Please draw the beam that carries one row of fingers on a sack gripper. We build 600 a year.

Eight upright round fingers, 12 mm thick, hang from it at 70 mm pitch, evenly about the middle. Each has an M12 nut on top and an M6 cross thread 10 mm under the nut's seat, on the side away from the sack, to stop it turning. The beam is held by two arms, 149.4 mm either side of the middle. Each arm offers a flat face with two M6 threads, 16 mm apart vertically. The sack's side is 39 mm in front of those faces.

The fingers reach under the sack. In a hard stop each carries 56 N, about 89 mm towards the sack from its own axis. The whole jaw swings, so keep the beam light. No paint near the sacks.

Every feature is a straight hole, so this can be flat bar, sawn to 580 mm and drilled in a jig. Aluminium 6061-T6 is light on a swinging jaw, and anodising replaces paint.

The section is 20 x 30 mm, standing upright. The 20 mm leaves 4 mm beside each 12.1 mm finger bore and 19 mm to the sack. The 30 mm of depth gives the fingers a long bore to lean in, as their load tips them. The arms' faces lie 10 mm behind the finger axes, so there the load makes 8 x 56 N x 99 mm = 44 N m in all. That tries to peel the beam's top off the arms, so each arm has two screws, one above the other; the upper one sees about 0.9 kN.

The arm screws pass through from the sack's side, between fingers. On the other side a 6.6 mm hole at each finger, 10 mm below the top, lets in its cross screw.

The part in FreeCAD (millimetres):

```python
"""Finger bar, its middle on the origin: Z runs along it, Y up, and X away from the sack."""

import FreeCAD as App
import Part
from FreeCAD import Vector

CLEAR = {3: 3.4, 4: 4.5, 5: 5.5, 6: 6.6, 8: 9, 10: 11, 12: 13.5, 16: 17.5, 20: 22}
ARM_T = 15.88
OUTER_Z = 141.5
BAR = (20, 30)  # section: thickness towards the sack, and height
FINGER_BAR_LENGTH = 580
FINGER_D, FINGER_COUNT, FINGER_PITCH, FINGER_SCREW = 12, 8, 70, 10  # each hangs on a nut; a cross screw keeps it from turning
BAR_SCREWS = (-8, 8)


def bar(w, h, length, holes):
    """Flat bar along z, centred."""
    piece = Part.makeBox(w, h, length, Vector(-w / 2, -h / 2, -length / 2))
    return piece.cut(holes).removeSplitter()


FINGER_ZS = [(k - (FINGER_COUNT - 1) / 2) * FINGER_PITCH for k in range(FINGER_COUNT)]
SWING_MID = OUTER_Z + ARM_T / 2
FINGER_BAR_HOLES = [Part.makeCylinder((FINGER_D + 0.1) / 2, BAR[1], Vector(0, BAR[1] / 2, z), Vector(0, -1, 0))
                    for z in FINGER_ZS]
FINGER_BAR_HOLES += [Part.makeCylinder(CLEAR[6] / 2, BAR[0] / 2 - 2, Vector(BAR[0] / 2, BAR[1] / 2 - FINGER_SCREW, z), Vector(-1, 0, 0))
                     for z in FINGER_ZS]
FINGER_BAR_HOLES += [Part.makeCylinder(CLEAR[6] / 2, BAR[0], Vector(-BAR[0] / 2, y, z), Vector(1, 0, 0))
                     for z in (-SWING_MID, SWING_MID) for y in BAR_SCREWS]

result = bar(*BAR, FINGER_BAR_LENGTH, FINGER_BAR_HOLES)
Part.show(result)
```
